Mop water thrown up by a drive wheel must not reach the cables and electrical units inside the robot's base. Design a cover over the tyre, 40 a year.

Coordinates: y to the rear from the wheel's axle, z from the ground, x outward from the middle of a column that stands ahead of the wheel. The column's top is at z 135, 25 mm wide, from y −102.5 to −57.5, with M4 threads 8 mm deep at y −94 and −66. The tyre is 100 mm across and covers x −10.5 to 9.5; its axle moves between z 38 and 63. On the tyre's inner side a gear case rides up and down with the axle and reaches out to x −11.5. Its top is an arc of radius 24.5 about a point 45 above the axle, so it comes up to z 132.5; from the arc its outline runs straight to a boss of radius 5 on each side, at y ±24 and 57 above the axle.

Behind the wheel a frame rail crosses at a slant, z 129 to 149; its near face passes x 12.5 at y 29.6 and x −12.5 at y 73. The lid is at z 149. The guard carries only its own weight and spray.

Only spray loads this piece, so a strip of 1.5 mm 5052 is enough: laser-cut, bent once and left bare, since the alloy stands up to water.

It lies flat on the column and reaches back over the tyre as a cantilever. At 25 mm it is as wide as the column and overlaps the tyre by 2 mm on the inside and 3 mm on the outside. At its highest the tyre reaches z 113, so 22 mm stays free between it and the sheet. The gear case comes closer: the sheet's inner edge overlaps it by 1 mm, and with the wheel right up 2.5 mm is left under the flat and about 2 mm at the turned-down end. So the guard can't sit lower or turn down further.

From y 18 the end turns down at 45° and drops 8 mm, which sends water down and not along the sheet. It ends at y 27, where its outer corner passes the slanting rail with about 2 mm to spare. The bend has an inside radius equal to the thickness. Two 4.5 mm holes match the column's threads.

The part in CadQuery (millimetres):

```python
"""Splash guard."""

import math

import cadquery as cq

CLEAR = {3: 3.4, 4: 4.5, 5: 5.5, 6: 6.6, 8: 9, 10: 11}  # clearance holes, ISO 273
BASE_BOTTOM = 43
PAN_T = 4
DECK = BASE_BOTTOM + PAN_T
GUIDE_Y = -80
COLUMN = (25, 45, 88)
GUARD_T = 1.5
GUARD_W = 25
GUARD_SCREWS = 28
GUARD_TOP = DECK + COLUMN[2]
GUARD_PATH = [(GUIDE_Y - COLUMN[1] / 2, GUARD_TOP), (18, GUARD_TOP), (26, GUARD_TOP - 8)]

back, bend, lip = GUARD_PATH
angle = math.atan2(bend[1] - lip[1], lip[0] - bend[0])
outer_back = (back[0], back[1] + GUARD_T)
outer_bend = (bend[0] + GUARD_T * math.tan(angle / 2), bend[1] + GUARD_T)
outer_lip = (lip[0] + GUARD_T * math.sin(angle), lip[1] + GUARD_T * math.cos(angle))

guard = (
    cq.Workplane("YZ")
    .polyline([back, bend, lip, outer_lip, outer_bend, outer_back])
    .close()
    .extrude(GUARD_W / 2, both=True)
)

# bent with the inside radius GUARD_T
guard = guard.edges(cq.selectors.NearestToPointSelector((0, *bend))).fillet(GUARD_T)
guard = guard.edges(cq.selectors.NearestToPointSelector((0, *outer_bend))).fillet(2 * GUARD_T)

guard = (
    guard.copyWorkplane(cq.Workplane("XY", origin=(0, GUIDE_Y, GUARD_TOP + GUARD_T)))
    .rarray(1, GUARD_SCREWS, 1, 2)
    .hole(CLEAR[4], 2 * GUARD_T)
)

result = guard
```
